Design the first gear of a small servo drive that turns a robot's wrist. The motor's hollow shaft is 16 mm outside, with an 8 H6 socket 20 mm deep, chamfered 0.5 mm at its mouth. The mating wheel has 96 teeth of normal module 1, a left-hand helix of 15°, 20° pressure angle and a profile shift of -0.35. Its axis is 55.9 mm away, and its teeth lie 4.5 to 16.5 mm beyond the motor shaft's end. The reduction is 8:1. Peak torque is 4 N m in both directions at up to 5000 rpm, in grease. Nothing supports the far end. Two go into each robot, 800 a year.

An 8:1 ratio gives 12 teeth with a right-hand helix. So few teeth would be undercut, so I shift the profile by +0.35, which also matches the wheel and keeps the centres. The root is only 10.6 mm across, too small for a keyed bore, so pinion and shank are one piece of 16MnCr5, turned, hobbed and case-hardened.

The shank is ground to 8.02 js6 and enters the socket by 18 mm. At the loosest fit 0.0065 mm of interference remains, or 0.0035 mm after the surfaces smooth. That gives about 35 MPa and holds some 9 N m at a friction of 0.15, well over 4. Shank and socket must both be finished to Rz 1.6 for this: at Ra 0.8 some 0.005 mm would be smoothed away, and the loosest fit would hold only about 3.7 N m.

A 10 mm collar, 2.5 mm long, seats on the motor shaft's end. Its edge is broken by 0.1 mm at most, which leaves a seat 0.4 mm wide round the socket's 9 mm mouth; a chamfer of 0.4 mm would leave only 0.1 mm. The teeth are 16 mm wide and overlap the wheel by 2 mm at each side.

CAD program (build123d, mm):

```python
"""Helical pinion. The motor shaft's end is at z = -76; the shank points up into it, and the teeth lie below."""

import math
from collections import namedtuple
from build123d import *

Gear = namedtuple("Gear", "module teeth shift start end helix", defaults=[0])
Round = namedtuple("Round", "outside inside grooves", defaults=[(), ()])  # start z, then (d, to z) or (d, to d, to z); grooves: (d, from z, to z)


def polar(r, angle, centre=(0, 0)):
    return centre[0] + r * math.cos(math.radians(angle)), centre[1] + r * math.sin(math.radians(angle))


def pitch_radius(gear):
    return gear.module * gear.teeth / 2 / math.cos(math.radians(gear.helix))


def tip(gear):
    return round(2 * (pitch_radius(gear) + gear.module * (1 + gear.shift)), 2)


PITCH = {3: 0.5, 4: 0.7, 5: 0.8, 6: 1, 8: 1.25, 10: 1.5, 12: 1.75, 16: 2, 20: 2.5}
LEAD = 0.5  # lead-in on shafts and bores
BACKLASH = 0.015  # mm off each gear; every mesh is set to 0.03 at assembly
WRIST_PINION = Gear(1, 12, 0.35, -94.5, -78.5, 15)
WRIST_PINION_BLANK = Round((WRIST_PINION.start, (tip(WRIST_PINION), WRIST_PINION.end), (10, -76.1), (10, 9.8, -76), (8.02, -58)))  # the collar's edge is only broken, to keep its seat round the socket's 9 mm mouth


def discs(spots, r):
    with BuildSketch() as sketch:
        with Locations(*spots):
            Circle(r)
    return sketch.sketch


def at_z(z, sketch):
    return Pos(0, 0, z) * sketch


def lands(steps):
    z, points = steps[0], []
    for *d, end in steps[1:]:
        points += [(d[0] / 2, z), (d[-1] / 2, end)]
        z = end
    return [p for k, p in enumerate(points) if k == 0 or p != points[k - 1]]


def contour(piece, edge=LEAD, rim=0):
    """A turned piece's half section as (r, z), anticlockwise, its square outside corners chamfered, but for those of a toothed rim."""
    outside = lands(piece.outside)
    points = outside + (lands(piece.inside) if piece.inside else [(0, outside[0][1]), (0, outside[-1][1])])[::-1]
    out = []
    for before, p, after in zip(points[-1:] + points[:-1], points, points[1:] + points[:1]):
        a, b = Vector(before) - Vector(p), Vector(after) - Vector(p)
        size = min(edge, a.length / 2.5, b.length / 2.5)
        if p[0] and p[0] != rim / 2 and abs(a.dot(b)) < 1e-6 and a.cross(b).Z < 0 and size >= 0.2:
            out += [tuple(Vector(p) + way.normalized() * round(size, 1))[:2] for way in (a, b)]
        else:
            out.append(p)
    return out


def profile(points):
    with BuildSketch(Plane.XZ) as sketch:
        Polygon(*points, align=None)
    return sketch.sketch


def thread_pitch(holes):
    return holes.fine or PITCH[holes.d]


def core_depth(holes):
    return holes.depth + 2 * thread_pitch(holes) if holes.kind == "tap" else holes.depth + 1.5 * (holes.kind == "ream")


def drilled(*groups):
    """What drills, taps, reamers and boring bars take out. Threads stand at their major diameter."""
    solids = []
    for holes in groups:
        r, depth, point = holes.d / 2, holes.depth, math.tan(math.radians(20))
        lead = LEAD if holes.kind in ("bore", "ream", "ream through") else 0
        shape = [(0, 0), (r + lead, 0), (r, -lead)][: 2 + bool(lead)] + [(r, -depth)]
        if holes.kind in ("tap", "ream"):
            core = r - (thread_pitch(holes) / 2 if holes.kind == "tap" else 0.1)
            shape += [(core, -depth), (core, -core_depth(holes)), (0, -core_depth(holes) - core * point)]
        else:
            shape += [(0, -depth - r * point * (holes.kind == "drill"))]
        tool = Solid.revolve(profile(shape).face(), 360, Axis.Z)
        solids += [tool.moved(holes.plane.location * Pos(*spot)) for spot in holes.spots]
    return solids


def root_radius(gear):
    return pitch_radius(gear) - gear.module * (1.25 - gear.shift)


def gear_outline(gear):
    """Involute teeth at 20 degrees, one centred on x."""
    slant = math.cos(math.radians(gear.helix))
    pressure, pitch, root, top = math.atan(math.tan(math.radians(20)) / slant), pitch_radius(gear), root_radius(gear), tip(gear) / 2
    thick = gear.module / slant * (math.pi / 2 + 2 * gear.shift * math.tan(math.radians(20))) - BACKLASH

    def half(r):
        roll = math.acos(min(pitch * math.cos(pressure) / r, 1))
        return math.degrees(thick / 2 / pitch + math.tan(pressure) - pressure - math.tan(roll) + roll)

    step, small = 360 / gear.teeth, gear.teeth < 30
    foot = root + 0.4 * gear.module * small
    flank = [(r, half(r)) for r in (foot + (top - foot) * k / (2 + 2 * small) for k in range(3 + 2 * small))]
    if small:
        flank = [(root, half(foot) + math.degrees(0.22 * gear.module / root)), (root + 0.16 * gear.module, half(foot) + math.degrees(0.06 * gear.module / root))] + flank
    with BuildSketch() as outline:
        edges = []
        for k in range(gear.teeth):
            rise, fall = [polar(r, k * step - a) for r, a in flank], [polar(r, k * step + a) for r, a in flank[::-1]]
            for side, then in ((rise, fall[0]), (fall, polar(root, (k + 1) * step - flank[0][1]))):
                edges += [Edge.make_three_point_arc(*side[n : n + 3]) for n in range(0, len(side) - 1, 2)] + [Edge.make_line(side[-1], then)]
        add(Face(Wire(edges)), clean=False)
    return outline.sketch.face()


def twist(gear, z):
    return math.degrees((z - gear.start) * math.tan(math.radians(gear.helix)) / pitch_radius(gear))


def teeth(gear):
    """The toothed rim, solid to the axis."""
    outline, width = at_z(gear.start, gear_outline(gear)), (0, 0, gear.end - gear.start)
    return Solid.extrude_linear_with_rotation(outline, (0, 0, gear.start), width, twist(gear, gear.end)) if gear.helix else Solid.extrude(outline, width)


def toothed(blank, gear, *holes, cuts=()):
    hub = 2 * root_radius(gear) - 0.6 * gear.module
    with BuildPart() as core:
        revolve(profile([(min(r, hub / 2), z) for r, z in contour(blank, rim=tip(gear))]), Axis.Z)
        if holes or cuts:
            add([*drilled(*holes), *cuts], mode=Mode.SUBTRACT)
    with BuildPart() as part:
        add(teeth(gear), clean=False)
        extrude(at_z(gear.start - 1, discs([(0, 0)], hub / 2)), gear.end - gear.start + 2, mode=Mode.SUBTRACT, clean=False)
        add(core.part, clean=False)
    return part.part


result = toothed(WRIST_PINION_BLANK, WRIST_PINION)
```
